Six pivots in a breaker's closing linkage and contact drive share one pin. Each joint is a stack of flat pieces that swing against each other.

- Stack: 24.8 mm wide over its outer faces, with 8 mm bores throughout.
- In the linkage, a pair of 4 mm links sits 4.2 to 8.2 mm from the middle, and a second pair 8.4 to 12.4 mm from it. The load passes from one pair to the other.
- In the contact drive, an 8 mm link in the middle pushes two lugs, 4.2 to 12.4 mm out, with up to 6.5 kN.
- Load: 1,750 N while the breaker is closed, and an estimated 7.5 kN at a fault's peak.
- The pin must go in from one side, stay in under shock, and come out again for service.
- Swings up to 85°, greased for life, 10,000 operations.
- 18,000 a year.

Access from one side calls for a headed pin with a clip. At 18,000 a year I head it from wire, which forms the 12 × 2 mm head without waste; it is then hardened and ground.

The shank is 7.94 mm, a running fit with 0.06 mm of play in the bores. Shear is mild: 7,500 N over two sections of 49.5 mm² is 76 MPa. Bending decides, and most in the contact drive. Half its load, 3,250 N, acts over the 6.3 mm between the middles of a lug and of the link's half. That is 20.5 Nm, or about 420 MPa, so the steel has to be hardenable: 23MnB4.

The clip's groove is 7 mm across and begins 24.9 mm under the head. The stack keeps 0.1 mm of freedom, and the groove lies outside the loaded length. Another 2.5 mm of pin from there holds the clip.

CAD program (build123d, mm):

```python
"""Long pin."""

import math
from functools import cache
from build123d import *

PIN_D = 8
RUN = 0.06  # a running fit's play, off the shaft
GRIPS = {"Short pin": 16.4, "Flag pin": 18.6, "Long pin": 24.8}


def outline(*corners):
    """A polygon; a corner's third number is its radius."""
    points = [c[:2] for c in corners]
    if sum(a[0] * b[1] - a[1] * b[0] for a, b in zip(points, points[1:] + points[:1])) < 0:
        points.reverse()
    with BuildSketch() as sketch:
        Polygon(*points, align=None)
        for corner in corners:
            if len(corner) > 2:
                fillet(sketch.vertices().sort_by_distance((*corner[:2], 0))[0], corner[2])
    return sketch.sketch


def spindle(axis, start, *steps, edge=0.4):
    """A turned body: each step is a diameter and where it ends; both ends are chamfered."""
    points, at = [], start
    for diameter, end in steps:
        points += [(at, diameter / 2), (end, diameter / 2)]
        at = end
    lead, first, last = math.copysign(edge, at - start), points[0][1], points[-1][1]
    section = outline((start, 0), (start, first - edge), (start + lead, first), *points[1:-1], (at - lead, last), (at, last - edge), (at, 0))
    plane, about = {"x": (Plane.XY, Axis.X), "y": (Plane.YZ, Axis.Y), "z": (Plane.ZX, Axis.Z)}[axis]
    revolve(plane * section, about)


CLIPS = {4: (9, 0.7), 6: (12, 0.7), 7: (14, 0.9), 8: (16, 1)}  # DIN 6799, by groove: outside, thickness


def grooved(diameter, groove, *starts):
    """Steps of a spindle with a clip's groove at each place."""
    return [step for at in starts for step in ((diameter, at), (groove, at + CLIPS[groove][1] + 0.05))]


def clevis_pin(grip):
    with BuildPart() as pin:  # x = 0 under the head
        spindle("x", -2, (12, 0), *grooved(PIN_D - RUN, 7, grip + 0.1), (PIN_D - RUN, grip + 2.6))
    return pin.part


@cache
def make_long_pin():
    return clevis_pin(GRIPS["Long pin"])


result = make_long_pin()
```
